Foot of a robot arm, bolted to a pedestal. Datum: centre of the underside, x towards the supply cable; mm.

- Pedestal: six M10 screws on a 210 circle, the first 30° from x; two 8 mm pins, 8 high, at x = ±110.
- Arm: steel flange 145 across at height 95, with a 108 spigot 5 long and four 6 mm pins, 3 long, on a 122 circle from x. An O-ring of 1.5 cord sits at the spigot's root and is squeezed into the chamfer of the foot's bore. A clamp with a 138 bore hooks 4.4 below that face.
- Lamp ring, 178 outside, at heights 74 to 86.5. Its board has a 147 bore and three M2.5 screws on 159.
- Cable socket with M20 x 1.5 thread, 11 long; its spanner is 34 across. Earth lead with an M4 screw.
- Floor plate 196 across, 1.5 thick, six M3 screws on 187, over foam 181 across squeezed to 2. It needs outside air.
- Tilting and twist, 1,010 N m each when a brake grabs.
- Hose water. 2,000 a year.

The part is a hollow bell with a heavy rim. I cast it in A356 in a metal die. The hollow widens from 169 mm under the roof to 174 at the floor, so its core draws straight down and no sand core is needed. The faces are then turned and milled.

Tilting puts 2 × 1,010 / (6 × 0.105) = 3.2 kN on the worst pedestal screw. Round pockets give each head a spot face, with 26.4 mm of metal under it. One pin gets a round hole and the other a slot 13 mm long, so their spacing needn't be exact.

The neck under the clamp's lip is 137 outside and 108 inside. Its section modulus is 155,000 mm³, so 1,010 N m gives 6.5 MPa.

The cable socket sits between two pockets on a 38 mm spot face, which takes the spanner. The wall there is about 11 mm, enough for its thread. A groove 4 wide and 1.5 deep across the foot lets air reach the floor plate.

The model, in CadQuery:

```python
"""Base."""

from math import cos, dist, radians, sin
import cadquery as cq

SHOULDER_HEIGHT = 236.3
r = 89  # outer radius of the housing
out = 141.3  # crossing of the axes to the output clamp
band = 17  # width of the black band
lip_d = 145  # lips of the clamp joint
port_lip = 4.4  # a port's lip is flat, and its mate's has the whole wedge
neck_d = 137
pilot_d = 108
pin = 6  # pins that clock a clamp joint; its friction carries the torque
shim = 0.15  # friction shim between the faces, for which the conical lip's face stands back
ring_pcd = 122
PORT_CHAMFER = 2.1
PIN_PLAY, PIN_DEPTH = 0.1, 5
PINS = 4
PITCH = {2.5: 0.45, 3: 0.5, 4: 0.7}
GASKET_T = 2
BASE_D, BASE_RIM, BASE_TOP, BASE_SWEEP = 245, 17, 74, 220
BOLT_PCD, BOLT_HOLE, BOLTS = 210, 10.5, 6
POCKET_R, POCKET_AT, POCKET_FLOOR = 25, 120, 27
SPOT_D, SPOT_DEPTH = 19, 0.6  # spot face under each bolt's head
VENT_WAY, VENT_ANGLE = (4, 1.5), -10  # width and depth of the groove across the foot that lets air in under the floor plate, and its angle from x
BASE_PIN, BASE_SLOT, BASE_PIN_AT, BASE_PIN_DEPTH = 8, 13, 110, 10
BASE_ROOM, BASE_CEILING = (87, 84.5), 63
FLOOR_D = 197
FLOOR_DEPTH = 6
FLOOR_PCD, FLOOR_THREAD, FLOOR_GASKET_D = 187, (3, 8), 181
INLET_Z, INLET_FACE, INLET_THREAD = 38, 97, 20  # M23 socket with M20 x 1.5 thread
INLET_SPOT = 38
LED_PCD = 159
LED_SCREWS, LED_THREAD, LED_WAY, LED_WAY_Z, LED_ANGLE = 3, (2.5, 5), 8, 80, 60
EARTH_AT, EARTH_THREAD = (45, 54), (4, 9)

port_chamfer = PORT_CHAMFER - shim
BASE_HEIGHT = SHOULDER_HEIGHT - out


def corners(profile):
    """A closed profile of (r, z); a third number chamfers that corner."""
    points = []
    for k, p in enumerate(profile):
        if len(p) == 3:
            for q in (profile[k - 1], profile[(k + 1) % len(profile)]):
                share = p[2] / dist(p[:2], q[:2])
                points.append((p[0] + (q[0] - p[0]) * share, p[1] + (q[1] - p[1]) * share))
        else:
            points.append(p)
    return points


def tapped(m, depth):
    """A blind tapped hole below z = 0, drilled three pitches deeper."""
    core, floor = (m - PITCH[m]) / 2, -depth - 3 * PITCH[m]
    return (
        cq.Workplane("XZ")
        .polyline([(0, 0), (m / 2, 0), (m / 2, -depth), (core, -depth), (core, floor), (0, floor - 0.36 * core)])
        .close()
        .revolve(360, (0, 0, 0), (0, 1, 0))
    )


def base_profile():
    edge = BASE_HEIGHT - band / 2
    lip, neck = lip_d / 2, neck_d / 2
    return [
        (r, BASE_TOP),
        (lip, BASE_TOP),
        (lip, edge),
        (neck, edge),
        (neck, BASE_HEIGHT - port_lip),
        (lip, BASE_HEIGHT - port_lip),
        (lip, BASE_HEIGHT, 0.4),
        (pilot_d / 2, BASE_HEIGHT, port_chamfer),
        (pilot_d / 2, BASE_CEILING),
        (BASE_ROOM[1], BASE_CEILING, 4),
        (BASE_ROOM[0], FLOOR_DEPTH + GASKET_T),
        (FLOOR_GASKET_D / 2, FLOOR_DEPTH + GASKET_T),
        (FLOOR_GASKET_D / 2, FLOOR_DEPTH),
        (FLOOR_D / 2, FLOOR_DEPTH),
        (FLOOR_D / 2, 0, 0.5),
        (BASE_D / 2, 0, 1),
        (BASE_D / 2, BASE_RIM),
    ]


# Body, closed by the sweep of its outer skin
points = corners(base_profile())
base = (
    cq.Workplane("XZ")
    .polyline(points)
    .radiusArc(points[0], BASE_SWEEP)
    .close()
    .revolve(360, (0, 0, 0), (0, 1, 0))
)

# Bolt pockets and holes
base = (
    base.copyWorkplane(cq.Workplane("XY", origin=(0, 0, POCKET_FLOOR)))
    .polarArray(POCKET_AT, 180 / BOLTS, 360, BOLTS)
    .circle(POCKET_R)
    .cutBlind(BASE_TOP)
    .polarArray(BOLT_PCD / 2, 180 / BOLTS, 360, BOLTS)
    .cboreHole(BOLT_HOLE, SPOT_D, SPOT_DEPTH)
)

# Locating hole and slot in the foot
base = base.cut(
    cq.Workplane("XY").center(BASE_PIN_AT, 0).circle(BASE_PIN / 2).extrude(BASE_PIN_DEPTH)
).cut(
    cq.Workplane("XY").center(-BASE_PIN_AT, 0).slot2D(BASE_SLOT, BASE_PIN).extrude(BASE_PIN_DEPTH)
)

# Vent groove
base = base.cut(
    cq.Workplane("XY")
    .box(BASE_D, *VENT_WAY, centered=(False, True, False))
    .rotate((0, 0, 0), (0, 0, 1), VENT_ANGLE)
)

# The holes below the port's face that the pins slip into
socket_d = pin + PIN_PLAY
base = (
    base.copyWorkplane(cq.Workplane("XY", origin=(0, 0, BASE_HEIGHT)))
    .polarArray(ring_pcd / 2, 0, 360, PINS)
    .cskHole(socket_d, socket_d + 0.6, 90, depth=PIN_DEPTH)
)

# Tapped holes for the floor plate, the earth screw and the LED ring
floor_hole = tapped(*FLOOR_THREAD).rotate((0, 0, 0), (1, 0, 0), 180).val()
base = base.cut(
    cq.Workplane("XY", origin=(0, 0, FLOOR_DEPTH))
    .polarArray(FLOOR_PCD / 2, 0, 360, BOLTS)
    .eachpoint(lambda loc: floor_hole.moved(loc), True)
)
base = base.cut(
    tapped(*EARTH_THREAD).rotate((0, 0, 0), (1, 0, 0), 180).translate((*EARTH_AT, BASE_CEILING))
)
led_hole = tapped(*LED_THREAD).val()
base = base.cut(
    cq.Workplane("XY", origin=(0, 0, BASE_TOP))
    .polarArray(LED_PCD / 2, 0, 360, LED_SCREWS)
    .eachpoint(lambda loc: led_hole.moved(loc), True)
)

# Inlet socket
inlet = cq.Workplane("YZ", origin=(INLET_FACE, 0, INLET_Z))
base = base.cut(inlet.circle(INLET_SPOT / 2).extrude(30))
base = base.cut(
    cq.Workplane("YZ", origin=(INLET_FACE, 0, INLET_Z)).circle(INLET_THREAD / 2).extrude(15, both=True)
)

# Way for the LED leads
base = base.cut(
    cq.Workplane("YZ", origin=(0, 0, LED_WAY_Z))
    .circle(LED_WAY / 2)
    .extrude(r)
    .rotate((0, 0, 0), (0, 0, 1), LED_ANGLE)
)

result = base
```
